Rear half of the housing round a robot's gas spring. Distances run forward from the face of the rear eye, on which the spring stands and into which it thrusts directly.

- Rear eye: 150 mm flange, 18 mm thick, with six 9 mm holes on a 132 mm circle at 0, 50, 130, 180, 230 and 310° (top: 90°).
- Gas spring: 110 mm across, 195 mm long. It is charged from outside through a port on top at 20 mm. A groove, 96 mm across, from 4 to 12.2 mm, must be gripped from below to hold the spring while it is empty.
- Front half: a tube 128 mm outside whose shoulder meets the sleeve at 171 mm, with a spigot 121 mm across and 24 mm long reaching back. The two stay together for life.
- The housing must breathe through an M10 × 1 filter plug.
- Load: the unit's own weight, under 500 N.
- 200 a year; dust and splashes.

The thrust bypasses this piece, so its wall is set by what is screwed into it. It is turned from thick S355 tube, which welds well, and the 112 mm bore stays as drawn, 1 mm clear of the spring all round.

Outside it is 156 mm, a wall of 22 mm. The six M8 threads in the rear face then keep 6 mm of metal to the bore and 8 mm to the outside. Their uneven spacing leaves top and bottom free, where two other holes cross the wall:

- an M10 × 1 port at 20 mm, opposite the spring's own, for charging;
- an M8 thread at 8 mm underneath, for a set screw into the spring's groove.

A third port, M10 × 1 at 139 mm, takes the filter plug.

The front end is bored to 121 mm and 24.5 mm deep, so the spigot centres the tube and its shoulder seats first. The end face is 146 mm across and leaves a 9 mm ledge round the tube for the weld.

The model, in OpenSCAD:

```openscad
// Balancer sleeve. z runs forward from the centre of the rear eye, whose face is z = 125; y is up.

$fn = 96;
eps = 0.01;

GREASE_PLUG = [10, 1, 8];
PITCH = 1.25;  // M8

GAS_SPRING_PORT = 20;
GAS_SPRING_GROOVE = [96, 4, 8.2];
SPRING_SEAT = 125;
CYLINDER_BORE = 112;
SLEEVE_END = 296;
BARREL_SPIGOT = [121, 24];

// cap screws
CAP_CIRCLE = 132;
CAP_ANGLES = [0, 50, 130, 180, 230, 310];
CAP_SIZE = 8;
CAP_LENGTH = 30;
CAP_GRIP = 18;

SLEEVE_D = 156;
NOSE = [146, 14];  // diameter, length
EDGE = 1;  // the chamfer on each corner
WALL = 22;

KEEPER = [8, 30];

function tap_drill(d, pitch) = round((d - pitch + 0.01) * 10) / 10;

// A threaded hole down from z = 0. rise: metal over the plane. spare: pitches drilled past a blind thread.
module tapped(d, pitch, depth, rise = eps, spare = 0) {
    drill = tap_drill(d, pitch);
    drilled = depth + spare * pitch;
    rotate_extrude()
        polygon(concat(
            [[0, rise], [d / 2, rise], [d / 2, -depth]],
            spare > 0 ? [[drill / 2, -depth], [drill / 2, -drilled]] : [],
            [[0, -drilled - 0.18 * drill]]
        ));
}

module tapped_through(d, pitch, wall, rise) {
    tapped(d, pitch, wall + 2 * pitch, rise);
}

// Tapped through a wall for a taper plug, which tightens and seals in its thread and lies flush, or for the filter plug.
module grease_port(wall) {
    tapped_through(GREASE_PLUG[0], GREASE_PLUG[1], wall + 1, 1.5);
}

module spring_sleeve() {
    r = SLEEVE_D / 2;
    nose = NOSE[0] / 2;
    shoulder = SLEEVE_END - NOSE[1];
    bore = CYLINDER_BORE / 2;
    spigot = BARREL_SPIGOT[0] / 2;
    step = SLEEVE_END - BARREL_SPIGOT[1] - 0.5;

    rotate_extrude($fn = 360)
        polygon([
            // outside
            [r - EDGE, SPRING_SEAT], [r, SPRING_SEAT + EDGE],
            [r, shoulder - EDGE], [r - EDGE, shoulder],
            [nose, shoulder],
            [nose, SLEEVE_END - EDGE], [nose - EDGE, SLEEVE_END],
            // inside
            [spigot + EDGE, SLEEVE_END], [spigot, SLEEVE_END - EDGE],
            [spigot, step],
            [bore + EDGE, step], [bore, step - EDGE],
            [bore, SPRING_SEAT + EDGE], [bore + EDGE, SPRING_SEAT]
        ]);
}

difference() {
    spring_sleeve();

    // cap bolts
    for (angle = CAP_ANGLES)
        rotate([0, 0, angle])
            translate([CAP_CIRCLE / 2, 0, SPRING_SEAT])
                rotate([180, 0, 0])
                    tapped(CAP_SIZE, PITCH, CAP_LENGTH - CAP_GRIP + 1.5 * PITCH, spare = 3);

    // the barrel breathes through a filter, and not past the rod
    translate([-SLEEVE_D / 2, 0, SLEEVE_END - 32])
        rotate([0, -90, 0])
            grease_port(WALL);

    // the gas spring is fitted empty, and charged through it with the unit at its longest
    translate([0, SLEEVE_D / 2, SPRING_SEAT + GAS_SPRING_PORT])
        rotate([-90, 0, 0])
            grease_port(WALL);

    // keeper, in line with the gas spring's groove
    translate([0, -GAS_SPRING_GROOVE[0] / 2 - KEEPER[1],
               SPRING_SEAT + GAS_SPRING_GROOVE[1] + GAS_SPRING_GROOVE[2] / 2])
        rotate([90, 0, 0])
            tapped_through(KEEPER[0], PITCH, WALL + 1, 2);
}
```
